On each side of a prosthetic elbow, an M5 screw in the shaft's end clamps a side plate toward a ball bearing. Something has to fill the gap between them and turn with the shaft.

The shaft is 10 mm in diameter. Measured from the joint's middle, the bearing's outer face lies at 26.05 mm and the plate's inner face at 29 mm. The bearing's inner ring is about 12.9 mm across at its face. Its outer ring has a 21 mm flange, flush with the same face, which stands still and must not be touched. The plate's eye is 26 mm across and wants broad support so that it cannot rock.

The clamp force is about 3 kN. The gap shows from outside, so cover the bearing. Four a year, indoors.

The part has to press on a narrow ring on one side and a broad plate on the other, so it is a stepped washer turned from bar. I make it of 6061-T6.

It is 2.95 mm long, which is the gap exactly. The first 0.6 mm is a boss of 12.5 mm diameter, which stays within the bearing's inner ring. Beyond that it widens to 25 mm, just inside the plate's eye. The wide part therefore hides the bearing and runs 0.6 mm clear of its standing flange.

The bore is 10.1 mm, an easy slide on the shaft, because the clamp locates the part axially and nothing runs on the bore.

With 0.3 mm chamfers, the boss bears between 10.7 and 11.9 mm diameter, about 21 mm². At 3 kN that is 140 MPa, about half of what 6061-T6 stands before it yields.

CAD program (FreeCAD, mm):

```python
"""Pivot spacer."""

import FreeCAD as App
import Part
from FreeCAD import Vector

LEAD_IN = 0.3
DRUM_HALF = 25
END_PLAY = 0.1
BEARING_FLANGE = (21, 1)
CHEEK_FACE = DRUM_HALF + BEARING_FLANGE[1] + END_PLAY / 2
STRAP_IN = 29
PIVOT_SPACER, PIVOT_SPACER_BORE = [(12.5, CHEEK_FACE, CHEEK_FACE + 0.6), (25, CHEEK_FACE + 0.6, STRAP_IN)], [(10.1, CHEEK_FACE, STRAP_IN)]

(nose_d, nose_z0, nose_z1), (body_d, body_z0, body_z1) = PIVOT_SPACER
bore_d, bore_z0, bore_z1 = PIVOT_SPACER_BORE[0]

# (radius, z) along a turned face, with a lead-in chamfer on every outer edge.
outside = [
    (nose_d / 2 - LEAD_IN, nose_z0),
    (nose_d / 2, nose_z0 + LEAD_IN),
    (nose_d / 2, nose_z1),
    (body_d / 2 - LEAD_IN, body_z0),
    (body_d / 2, body_z0 + LEAD_IN),
    (body_d / 2, body_z1 - LEAD_IN),
    (body_d / 2 - LEAD_IN, body_z1),
]
bore = [
    (bore_d / 2 + LEAD_IN, bore_z0),
    (bore_d / 2, bore_z0 + LEAD_IN),
    (bore_d / 2, bore_z1 - LEAD_IN),
    (bore_d / 2 + LEAD_IN, bore_z1),
]

# The half section of a turned piece, in the XZ plane.
points = [Vector(r, 0, z) for r, z in outside + bore[::-1]]
section = Part.Face(Part.makePolygon(points + points[:1]))
piece = section.revolve(Vector(0, 0, 0), Vector(0, 0, 1), 360)

result = piece
Part.show(result)
```
